A motor controller sits on a drone's arm, and its 48 V supply terminals stand out of one end and need a cover, 48,000 a year. Heights z are from the arm's axis, whose top flat is at 23; x = 0 is the outer face of the end gasket once squeezed from 3 to 2 mm. The gasket is 60 mm wide, from z = 23.3 to 49, with a 49.2 mm wide window, and has a notch 3.1 mm deep and 5.4 mm high in each side, round the screw. Tapped M3 holes in the case are at y = ±29.5, z = 36. The board, 49 mm wide, reaches x = 10; screw heads on it reach z = 41. The leads turn down at x = 15 into a rubber seal on the arm, 2.5 mm high, which narrows from 26.7 mm wide at x = 0 to 23.8 mm and ends at x = 27.7. The cover goes on along x after the leads are screwed down. A status lens lies on top at z = 49, with pegs, 4 mm thick at the roof, at x = 7.5, y = ±18. Water jets and short circuits must be reckoned with.

Because the leads are already in place, the cover cannot be dropped over them; it has to slide. Its floor therefore has an open slot, 23 mm wide and flaring 3 degrees toward the mouth. It runs onto the wider rubber seal and squeezes it 0.4 mm a side.

Flame-retardant polycarbonate suits live terminals and knocks, and it moulds in two halves. The cup is 30 mm long and 53.4 mm wide, with walls of about 2 mm and inside corners rounded 1.2 mm. The room inside reaches z = 46.8, clear of the screw heads.

A 3 mm flange presses the gasket. Round each screw hole a 5 mm stop stands 2 mm forward and meets the case, so the foam is squeezed to 2 mm and no further. The flange carries on up to z = 59 behind the lens. Two 4.2 mm holes drilled through the roof take the lens's pegs.

The model, in CadQuery:

```python
"""Controller cap."""

import math
import cadquery as cq

BOTH = (1, -1)
DRAFT, SHUT_OFF = 1, 3  # degrees, on moulded and die-cast walls, and where a mould's halves shut on each other
CORNER = 1.2  # radius in the inside corners of mouldings, about half their wall
GASKET_GAP = 2
TUBE = 46
ESC_L = 128
ESC_W = 60
ESC_TOP = 59
ESC_PORT = (29.5, 36)
ESC_LEADS_AT = -82
ESC_TAB_W = 49
ESC_BOARD_Z = 26
ESC_CAP_T = 3
ESC_CAP_L = 30
ESC_CAP_TOP = 49
ESC_CAP_DRAFT = 0.6
ESC_LAMP = (-73.5, 18)


def outline(corners):
    """A closed wire through corners (u, v, radius)."""
    points, runs = [cq.Vector(u, v) for u, v, _ in corners], []
    for k, (_, _, radius) in enumerate(corners):
        here = points[k]
        back, on = (points[k - 1] - here).normalized(), (points[(k + 1) % len(points)] - here).normalized()
        half = math.acos(back.dot(on)) / 2
        reach = radius / math.tan(half)
        runs.append([here + back * reach, here + (back + on).normalized() * (radius / math.sin(half) - radius), here + on * reach])
    edges = []
    for run, following in zip(runs, runs[1:] + runs[:1]):
        edges.append(cq.Edge.makeThreePointArc(*run))
        edges.append(cq.Edge.makeLine(run[-1], following[0]))
    return cq.Wire.assembleEdges(edges)


def inset(corners, by):
    """The same counterclockwise outline, every side moved in by that much."""
    points = [cq.Vector(u, v) for u, v, _ in corners]
    moved = []
    for k, (_, _, radius) in enumerate(corners):
        a, b = (points[k] - points[k - 1]).normalized(), (points[(k + 1) % len(points)] - points[k]).normalized()
        point = points[k] + cq.Vector(-a.y - b.y, a.x + b.x) * (by / (1 + a.dot(b)))
        moved.append((point.x, point.y, radius - math.copysign(by, a.cross(b).z)))
    return moved


def rect(u0, u1, v0, v1, radius):
    return [(u0, v0, radius), (u1, v0, radius), (u1, v1, radius), (u0, v1, radius)]


def mirrored(half):
    """A whole outline from its half at +u."""
    return half + [(-u, v, radius) for u, v, radius in reversed(half)]


def pad(corners, length, draft):
    """Extrudes a (y, z) outline from x = 0 to length, narrowing on the way."""
    start = cq.Workplane("YZ").plane.location
    end = cq.Workplane("YZ", origin=(length, 0, 0)).plane.location
    narrowed = inset(corners, length * math.tan(math.radians(draft)))
    solid = cq.Solid.makeLoft([outline(corners).moved(start), outline(narrowed).moved(end)], True)
    return cq.Workplane(obj=solid)


ESC_RIB = [(ESC_W / 2 + out, ESC_PORT[1] + up, r) for out, up, r in ((0, -4.5, 0.5), (3, -3, 2), (3, 3, 2), (0, 4.5, 0.5))]  # an ear on each side of the flange, for its screw
ESC_PORTS = [(ESC_PORT[1], y * ESC_PORT[0]) for y in BOTH]  # (z, y)
ESC_FOOT = TUBE / 2 + 0.3
ESC_CAP_WALL = 2.2


def terminal_room(length):
    bottom, top = ESC_FOOT + 2, ESC_CAP_TOP - ESC_CAP_WALL
    return (
        cq.Workplane("YZ", origin=(0, 0, (bottom + top) / 2))
        .rect(ESC_TAB_W + 0.8, top - bottom)
        .extrude(length, taper=ESC_CAP_DRAFT)
        .edges("not <X")
        .fillet(CORNER)
    )


def terminal_cup(length, top):
    """A flanged cup over one end of the board, from x = 0 on its gasket."""
    half = ESC_TAB_W / 2
    flange = pad(mirrored([(ESC_W / 2, ESC_FOOT, 1), *ESC_RIB, (ESC_W / 2, top, 2)]), ESC_CAP_T, ESC_CAP_DRAFT)
    cup = pad(rect(-half - ESC_CAP_WALL, half + ESC_CAP_WALL, ESC_FOOT, ESC_CAP_TOP, 2), length, ESC_CAP_DRAFT)
    # stops for the gasket's squeeze
    stops = cq.Workplane("ZY").pushPoints(ESC_PORTS).circle(5 / 2).extrude(GASKET_GAP, taper=DRAFT)
    bores = (
        cq.Workplane("ZY", origin=(ESC_CAP_T, 0, 0))
        .pushPoints(ESC_PORTS)
        .circle(3.3 / 2)
        .extrude(ESC_CAP_T + GASKET_GAP, taper=0.6)
    )
    return flange.union(cup).cut(terminal_room(length - ESC_CAP_WALL)).union(stops).cut(bores)


ESC_CAP_AT = ESC_L / 2 + GASKET_GAP
SEAL_AT = -ESC_LEADS_AT - ESC_CAP_AT  # the supply seal's axis, from x = 0
SEAL_END, SEAL_HALF = SEAL_AT + 11.3, 11.5
SEAL_MOUTH = SEAL_HALF + (SEAL_END + 1) * math.tan(math.radians(SHUT_OFF))
SEAL_SLOT = [(-1, -SEAL_MOUTH), (SEAL_END, -SEAL_HALF), (SEAL_END, SEAL_HALF), (-1, SEAL_MOUTH)]
LENS_PEGS = [(-ESC_LAMP[0] - ESC_CAP_AT, -y * ESC_LAMP[1]) for y in BOTH]  # the first stands over the board's lamp


def make_controller_cap():
    """Over the supply terminals. The slot in its floor slides onto the supply seal."""
    slot = (
        cq.Workplane("XY", origin=(0, 0, ESC_FOOT - 1))
        .polyline(SEAL_SLOT)
        .close()
        .extrude(ESC_BOARD_Z - ESC_FOOT + 1)
        .edges("|Z and >X")
        .fillet(5)
    )
    holes = (
        cq.Workplane("XY", origin=(0, 0, ESC_CAP_TOP))
        .pushPoints(LENS_PEGS)
        .circle(4.2 / 2)
        .extrude(-3.5)
    )
    return terminal_cup(ESC_CAP_L, ESC_TOP).cut(slot).cut(holes)


result = make_controller_cap()
```
